The middle link of a hydraulic arm is a welded box, and this part closes its underside between two side plates 68.1 mm apart, so that the link resists twisting. Taking x along the link from the elbow pin and y upward, the wrist pin is at x = 940 and the sides' lower edge at y = -48, but two cylinder eyes swing between the sides on pins at (156, -48) and (312, -63), reaching up to 31 mm from the first pin and 23 mm from the second. On the second cylinder a valve stands up to y = -19 between x = 355 and 420, and from it a pipe runs on, at its highest y = -37 at x = 420 and y = -48 at x = 520. Each side has a slot 113 mm long about x = 236, with its top edge at y = -12. Hoses run lengthwise through the box, above y = -5 as far as x = 420, above y = -8 from there to x = 520 and down to y = -32 beyond, and two of 10 mm must come down to the second cylinder between x = 270 and 385; the elbow and wrist pins have 50 mm bosses, the arm works in rubble, and 60 links are built a year.

A flat belly along the lower edge would run through both cylinder eyes. I let it pass over them: from x = 90 to 410 its underside lies at y = -11, 6 mm above the first eye's reach and 8 mm above the valve. It then slopes down over 110 mm, which keeps it 4 mm above the pipe, and runs to x = 880 at y = -44. Low down, the box is deeper and stiffer in twist, and the hoses have more room.

It is one strip of 4.76 mm S355, laser cut, with two bends of 9.5 mm inside radius. Two separate plates would need a cross weld in the middle of a link that is hammered all day.

The strip is as wide as the gap. Its low part lies 4 mm inside the sides' edge, which leaves a corner for the weld. Over the sides' slots only 1 mm of plate lies below the strip, too little for a fillet, so there it is welded from above, before the box is closed on top. A window 115 by 46 mm with 12 mm corners lets the two hoses down. The ends stop clear of both bosses.

The model, in build123d:

```python
"""Link 2 belly. Raised over the two cylinder eyes; the hoses of the second cylinder come down through it."""

import math
from build123d import *

T5 = 4.76
T8 = 7.94
NARROW = 84 - 2 * T8
LINK_2 = 940
DEPTH_2 = 96
BELLY_WINDOW = (270, 385, 23)
WEB_SET_BACK = 4


def turned(point, angle, origin=(0, 0)):
    """A point turned by an angle and laid off from an origin."""
    c, s = math.cos(math.radians(angle)), math.sin(math.radians(angle))
    return (origin[0] + point[0] * c - point[1] * s, origin[1] + point[0] * s + point[1] * c)


def heading(start, end):
    return math.degrees(math.atan2(end[1] - start[1], end[0] - start[0]))


def wrapped_edges(circles, closed=True):
    """The line that runs round circles (x, y, r): anticlockwise where r is positive, clockwise where negative; (x, y) is a corner."""
    circles = [(*c, 0)[:3] for c in circles]
    runs = []
    for a, b in zip(circles, circles[1:] + circles[:1] * closed):
        angle = heading(a, b) - math.degrees(math.asin((b[2] - a[2]) / math.dist(a[:2], b[:2])))
        runs.append((turned((0, -a[2]), angle, a), turned((0, -b[2]), angle, b), angle))
    edges = []
    for k, (start, end, angle) in enumerate(runs):
        edges.append(Edge.make_line(start, end))
        if (closed or k + 1 < len(runs)) and math.dist(end, onward := runs[(k + 1) % len(runs)][0]) > 1e-6:
            edges.append(Edge.make_tangent_arc(end, turned((1, 0), angle), onward))
    return edges


def corner_circle(before, corner, after, radius):
    """The circle that rounds a corner, signed as wrapped_edges() takes it."""
    turn = (heading(corner, after) - heading(before, corner) + 180) % 360 - 180
    signed = math.copysign(radius, turn)
    return (*turned((-radius * math.tan(math.radians(abs(turn) / 2)), signed), heading(before, corner), corner), signed)


def strip_along(circles, t):
    """The section of a sheet that lies to the left of a wrapped line."""
    outer = wrapped_edges(circles, closed=False)
    ends = [edge @ k + (edge % k).rotate(Axis.Z, 90) * t for edge, k in ((outer[0], 0), (outer[-1], 1))]
    inner = wrapped_edges([tuple(ends[0])[:2], *((x, y, r - t) for x, y, r in circles[1:-1]), tuple(ends[1])[:2]], closed=False)
    return Face(Wire([*outer, Edge.make_line(outer[-1] @ 1, ends[1]), *inner, Edge.make_line(ends[0], outer[0] @ 0)]))


def strip(path, t, radius):
    """The section of a sheet that lies to the left of a path and is bent with that inside radius."""
    bends = [corner_circle(a, b, c, radius + t * (corner_circle(a, b, c, 1)[2] > 0)) for a, b, c in zip(path, path[1:], path[2:])]
    return strip_along([path[0], *bends, path[-1]], t)


def window(x0, x1, y0, y1, radius, mode=Mode.SUBTRACT):
    with Locations(((x0 + x1) / 2, (y0 + y1) / 2)):
        RectangleRounded(x1 - x0, y1 - y0, radius, mode=mode)


low = WEB_SET_BACK - DEPTH_2 / 2
with BuildPart() as part:
    extrude(strip([(90, -11), (410, -11), (520, low), (LINK_2 - 60, low)], T5, 2 * T5), NARROW / 2, both=True)
    with BuildSketch(Plane.XZ.offset(11)):
        window(*BELLY_WINDOW[:2], -BELLY_WINDOW[2], BELLY_WINDOW[2], 12, Mode.ADD)
    extrude(amount=-T5, mode=Mode.SUBTRACT)

result = part.part
```
